A removable cover closes the front of a ventilated transformer case, and another the rear. Warm air must leave through it.

Heights are from the ground, widths from the middle, depths from the outer face of the case's side flanges:
1. The flanges are 1.52 mm thick, stand 644 mm apart and reach out to ±385 mm.
2. They hold M6 nuts at ±353 mm, at heights 115, 445 and 775 mm. They also have slots 16 mm wide and 9 mm high at ±353 mm, centred 552 mm up.
3. The lid's underside is at 978 mm. Its skirt hangs to 935 mm, with its inner face 2.5 mm out. The lid stays on when the cover comes off.
4. Forks pass up to 43 mm above the ground.
5. Free outlet area of at least 0.02 m², no opening over 12 mm wide, and no vertical drips inside.
6. One person removes it: 10 kg at most, and it must not fall when unscrewed.

We need 3,000 a year, for indoor use.

Air has to get out high up while drips stay out, so I put the outlet behind the lid's skirt. From 858 mm up, the sheet leans inward by 35° and passes between the flanges with 1 mm a side. It carries 39 slots of 60 x 10 mm, which give 0.0226 m². Two folded cheeks close the ends of this outlet. Their edges are set back 8 mm, so the cover can be drawn out before it drops below the skirt.

Two tabs, 14 mm wide, are lanced inward and down on the screw lines. They hang in the flange slots while the six screws are out.

At 3,000 a year a turret punch and press brake suit better than dedicated dies. Steel DC01 of 1.52 mm folds cleanly at a 2 mm radius and keeps the cover near 8 kg. The 7.5 mm screw holes allow for folding errors. The lower edge is at 46 mm, clear of the forks.

The model, in build123d:

```python
"""Panel. z is the height from the ground; y runs into the case from the cover's outer face, so the flanges' outer face is at y = 1.52."""

from collections import namedtuple
from math import cos, radians, sin, tan
from build123d import *

FRONT = (0, 1, 0)
BOTH = (1, -1)
STANDING = (Align.CENTER, Align.CENTER, Align.MIN)
SKIN, SKIN_R = 1.52, 2
CORNER_R = 2
CLEAR = {6: 7.5, 8: 9, 10: 11, 12: 13.5}  # hole for each thread
WIDTH = 770
FLANGE = 63
PANEL_W, PANEL_Z, SHOULDER_Z = 750, 46, 855
LEAN, LEAN_Z, LEAN_L, LEAN_W = 35, SHOULDER_Z + 3, 139, WIDTH - 2 * FLANGE - 2
CHEEK_LOW, CHEEK_HIGH, CHEEK_BACK = 10, 56, 8  # the cheeks close the ends of the air outlet, and leave room to unhook the panel
SCREW_X, SCREW_ZS = 353, (115, 445, 775)
HOOK_W, HOOK_L, HOOK_Z = 14, 10, 550  # two lanced tabs on the screw lines: a panel hangs on them while its screws are out
HOOK_RISE = 60
VENT_L, VENT_W, VENT_PITCH, VENTS, VENT_AT = 60, 10, 16, 39, 102  # outlet slots behind the skirt
Fold = namedtuple("Fold", "t r width line holes corner", defaults=((), CORNER_R))


def mirrored(x, y, z):
    return [(x, y, z), (-x, y, z)]


LEAN_Y_TOP, LEAN_Z_TOP = SKIN / 2 + LEAN_L * sin(radians(LEAN)), LEAN_Z + LEAN_L * cos(radians(LEAN))
PANEL = Fold(SKIN, SKIN_R, PANEL_W, [(SKIN / 2, PANEL_Z), (SKIN / 2, LEAN_Z), (LEAN_Y_TOP, LEAN_Z_TOP)],
             [(CLEAR[6], FRONT, [p for z in SCREW_ZS for p in mirrored(SCREW_X, SKIN / 2, z)])], 0)
HOOKS = mirrored(SCREW_X, SKIN / 2, HOOK_Z - HOOK_L / 2)
SLOPE = Pos(0, SKIN / 2, LEAN_Z) * Rot(90 - LEAN, 0, 90)  # x runs up the leaning top, z out of it
LEAN_FLAT, CHEEK_Y, RAKE = LEAN_W - 2 * (SKIN + SKIN_R), (LEAN_W - SKIN) / 2, tan(radians(LEAN))
CHEEKS = Fold(SKIN, SKIN_R, 2 * LEAN_L, [(-CHEEK_Y, CHEEK_HIGH), (-CHEEK_Y, 0), (CHEEK_Y, 0), (CHEEK_Y, CHEEK_HIGH)], corner=0)
CHEEK_EDGE = [(h / RAKE + CHEEK_BACK / sin(radians(LEAN)), h) for h in (CHEEK_LOW, CHEEK_HIGH)] + [(LEAN_L - h * RAKE, h) for h in (CHEEK_HIGH, CHEEK_LOW)]


def folded(fold):
    with BuildPart() as piece:
        with BuildSketch(Plane.YZ):
            with BuildLine(mode=Mode.PRIVATE) as middle:
                FilletPolyline(*fold.line, radius=fold.r + fold.t / 2)
            for side in (Side.LEFT, Side.RIGHT):
                make_face(middle.wire().offset_2d(fold.t / 2, side=side).edges())
        extrude(amount=fold.width / 2, both=True)
        if fold.corner:
            tips = [Vector(s * fold.width / 2, *fold.line[i]) for s in BOTH for i in (0, -1)]
            fillet([piece.edges().sort_by_distance(tip)[0] for tip in tips], fold.corner)
        for d, axis, points in fold.holes:
            with Locations(*[Plane(p, z_dir=axis) for p in points]):
                Cylinder(d / 2, 2 * fold.t, mode=Mode.SUBTRACT)
    return piece.part


with BuildPart() as cheeks:
    with BuildSketch(Plane.XZ):
        Polygon((CHEEK_EDGE[0][0], -SKIN), (CHEEK_EDGE[-1][0], -SKIN), *CHEEK_EDGE[::-1], align=None)
    extrude(amount=LEAN_W, both=True)
    add(folded(CHEEKS), mode=Mode.INTERSECT)
with BuildPart() as hook:
    with BuildSketch(Plane.YZ), Locations((0, HOOK_L / 2)):
        Circle(SKIN / 2)
        Rectangle(SKIN, HOOK_L, rotation=HOOK_RISE, align=(Align.CENTER, Align.MAX))
    extrude(amount=HOOK_W / 2, both=True)
with BuildPart() as panel:
    add(folded(PANEL))
    with Locations(*mirrored(PANEL_W / 2, 0, SHOULDER_Z)):  # the leaning top passes between the sides' flanges
        Box(PANEL_W - LEAN_FLAT, 2 * LEAN_L, LEAN_L, align=STANDING, mode=Mode.SUBTRACT)
    add(SLOPE * cheeks.part)
    with BuildSketch(Plane(SLOPE)):
        with Locations((VENT_AT, 0)), GridLocations(0, VENT_PITCH, 1, VENTS):
            SlotOverall(VENT_L, VENT_W)
    extrude(amount=SKIN, both=True, mode=Mode.SUBTRACT)
    with Locations(*HOOKS):
        Box(HOOK_W, SKIN, HOOK_L, mode=Mode.SUBTRACT)
        add(hook.part)

result = panel.part
```
